Design the swivel between a toy dog's head and its collar. A child turns the head by hand, 20° each way, and may lift the whole 1 kg dog by it. Measure from the collar's top face along the neck's axis, z up, x to the tail, in mm.

- Collar: bore 43.4, widening to 43.6 at its lower end, z = −6.2. Two stops below it are set for a lug 6 wide that points to the tail, between z = −8.1 and −6.7, and reaches 28.5 from the axis.
- Deck under the collar: at z = −10.5, with a foam ring on it, 49 outside, 38.6 inside and 3 thick, which gives the friction.
- Head: front and rear shells close round the part from both sides. Their lip is 2.3 thick, starts at z = −0.1 at the flats and rises outward by 5.5°, clear of the collar. Its 37.5 round opening is narrowed by flats that face the dog's sides, 34.2 apart at their ends and 35.3 at the seam between the shells.
- Six thin leads pass through and twist.
- Yearly need: 200,000.

The head's shells close from front and rear, so a groove can hold them without a screw. It is 37.2 mm round with flats 34 mm apart, and the flats make the tube turn with the head.

Below it a 43 mm journal runs in the collar. A 49 mm flange catches under the collar's end and takes the 10 N when the dog is lifted by its head. The flange also squeezes the foam from 3 mm to about 2, which gives the friction. The 6 mm lug stands on the flange's rim.

A groove and a flange on one tube cannot be drawn along the axis. The ABS part is therefore moulded with the parting plane through its axis, and a slide forms the bore. Faces square to the axis would drag in that mould, so the shoulders are flat cones of 5.5°. The parting plane also halves the lug, whose plain top, bottom and end would drag along 3 mm in each half of the mould. These three faces therefore taper by 1° from the parting plane, which takes 0.05 mm off each at the lug's sides. The bore is about 39 mm below and narrows to about 30 under the groove, which leaves 1.9 mm of wall behind the flats and ample room for the leads.

CAD program (CadQuery, mm):

```python
"""Neck tube. Its shoulders are flat cones, so that they draw from a mould that parts through the axis."""

import math
import cadquery as cq

NECK_JOURNAL = 21.5
NECK_FLANGE = 24.5
NECK_BORE = 19.3
COLLAR_SLEEVE = -6.2
FLANGE_Z = -8.5
NECK_GROOVE, NECK_FLATS, NECK_LIP, NECK_CONE = 37.2, 34, (-0.1, 2.2), 5.5
NECK_LUG = (6, 28.5)  # width and reach


def tan(angle):
    return math.tan(math.radians(angle))


def turned(profile, start=0.0):
    """Corners (r, z), revolved about z."""
    solid = cq.Workplane("XZ").polyline(profile).close().revolve(360, (0, 0, 0), (0, 1, 0))
    return solid.rotate((0, 0, 0), (0, 0, 1), start)


def cone(r, start=NECK_FLATS / 2):
    return (r - start) * tan(NECK_CONE)


def neck_bore():
    return turned([(0, -22), (NECK_BORE + 0.6, -22), (NECK_BORE, -2), (NECK_FLATS / 2 - 1.8, -1.8), (NECK_FLATS / 2 - 2, 8), (0, 8)])


def can(flats, d, z0, z1):
    """A round with two flats that face along y."""
    plane = cq.Workplane("XY", origin=(0, 0, z0))
    return plane.circle(d / 2).extrude(z1 - z0).intersect(plane.rect(2 * d, flats).extrude(z1 - z0))


low, high, rim = NECK_LIP[0] - 0.1, NECK_LIP[1] + 0.1, NECK_JOURNAL - 0.2
flange, under = COLLAR_SLEEVE - 0.05, FLANGE_Z - 0.2

# its section in the parting plane, from which it narrows to both sides
lug = cq.Workplane("XZ").center(NECK_LUG[1] - 3, FLANGE_Z + 1.1).rect(6, 1.3).extrude(NECK_LUG[0] / 2, taper=1)

tube = turned([
    (0, under),
    (NECK_BORE - 1, under),
    (NECK_FLANGE, under + cone(NECK_FLANGE, NECK_BORE - 1)),
    (NECK_FLANGE, flange - cone(NECK_FLANGE, NECK_JOURNAL)),
    (NECK_JOURNAL, flange),
    (NECK_JOURNAL, low - cone(NECK_JOURNAL)),
    (0, low - cone(0)),
], 20)
tube = (
    tube
    .union(can(NECK_FLATS, NECK_GROOVE, -1, high + 1))
    .union(turned([(0, high + cone(0)), (rim, high + cone(rim)), (rim, high + 2), (0, high + 2 + cone(rim, 0))]))
    .union(lug.union(lug.mirror("XZ")))
    .cut(neck_bore())
)

result = tube
```
